Inside a truck's mast, a cable chain runs down an upright sheet-steel trough 2.4 m long. The trough weighs about 4 kg and is held at its top by a strap. This part stands it on the mast's foot plate.

From the centre of the trough's section:
- Trough: 32 mm wide and 40 mm deep, 2 mm walls, open on one 32 mm side
- Foot plate: flat steel with two M6 threads, 36 mm in front of and behind the centre, along the trough's depth
- The head of one of the mast's screws begins 62 mm to one side

It bears the trough's weight and knocks from the moving cable chain. The trough must come out again for service with a key from above. One a truck, 60 a year, in dry halls.

The load is some 40 N and a few knocks, so handling and welding set the sizes. I use a flat plate of S235, laser-cut, with the trough welded upright on its middle.

The plate is 44 mm wide, which leaves a 6 mm ledge beside each wall of the trough for a fillet weld. It is 92 mm long, so that the screws lie outside the trough. Two 6.6 mm holes at 36 mm from the centre leave 11 mm between an M6 cap screw's head and the trough, and a key reaches both from above.

At 4.76 mm it is over twice as thick as the trough's wall, so it stays flat enough under the weld to sit on the foot plate. The corners are rounded to 5 mm.

The model, in build123d:

```python
"""Trough foot. Its underside lies on z = 0, the centre of the trough's section at x = 0, y = 74. The trough's depth runs along y, which is left and right on the truck."""

from build123d import *

T5 = 4.76
CLEAR = {3: 3.4, 4: 4.5, 5: 5.5, 6: 6.6, 8: 9, 10: 11, 12: 13.5, 16: 17.5, 20: 22}  # ISO 273 medium
UP = (0, 0, 1)
FORE = (1, 0, 0)
LEFT = (0, 1, 0)
SIDES = (1, -1)  # left, right
LOOP_Y = 70
JUNCTION_W = 48
TROUGH = (32, 40, 2)
TROUGH_Y = LOOP_Y + JUNCTION_W / 2
TROUGH_SCREWS = [(0, TROUGH_Y - TROUGH[1] / 2 + s * 36) for s in SIDES]


def outline(*corners):
    """A sketch through corners (u, v), or (u, v, radius) where one is rounded."""
    with BuildSketch() as sketch:
        Polygon(*[c[:2] for c in corners], align=None)
        for u, v, radius in (c for c in corners if len(c) == 3):
            fillet(sketch.vertices().sort_by_distance((u, v, 0))[0], radius)
    return sketch.sketch


def facing(at, way, across=None):
    """A place whose z axis points that way."""
    return Plane(at, x_dir=across or (LEFT if abs(way[0]) > 0.9 else FORE), z_dir=way).location


def level(points, z):
    return [(x, y, z) for x, y in points]


def bosses(points, d, length, way=UP, mode=Mode.ADD):
    """Feature: round bosses that start at the points."""
    with Locations(*[facing(p, way) for p in points]):
        Cylinder(d / 2, length, align=(Align.CENTER, Align.CENTER, Align.MIN), mode=mode)


def holes(points, d, depth, way=UP):
    """Feature: holes that start at the points and run that way."""
    bosses(points, d, depth, way, Mode.SUBTRACT)


def plate(t, *corners):
    """Feature: a plate of that outline, from z = 0 up."""
    extrude(outline(*corners), t, dir=UP)


def about(middle, size):
    return middle - size / 2, middle + size / 2


def rectangle(u, v, *radius):
    return [(u[0], v[0], *radius), (u[1], v[0], *radius), (u[1], v[1], *radius), (u[0], v[1], *radius)]


with BuildPart() as foot:
    plate(T5, *rectangle(about(0, TROUGH[0] + 12), about(TROUGH_Y - TROUGH[1] / 2, 92), 5))
    holes(level(TROUGH_SCREWS, 0), CLEAR[6], T5)

result = foot.part
```
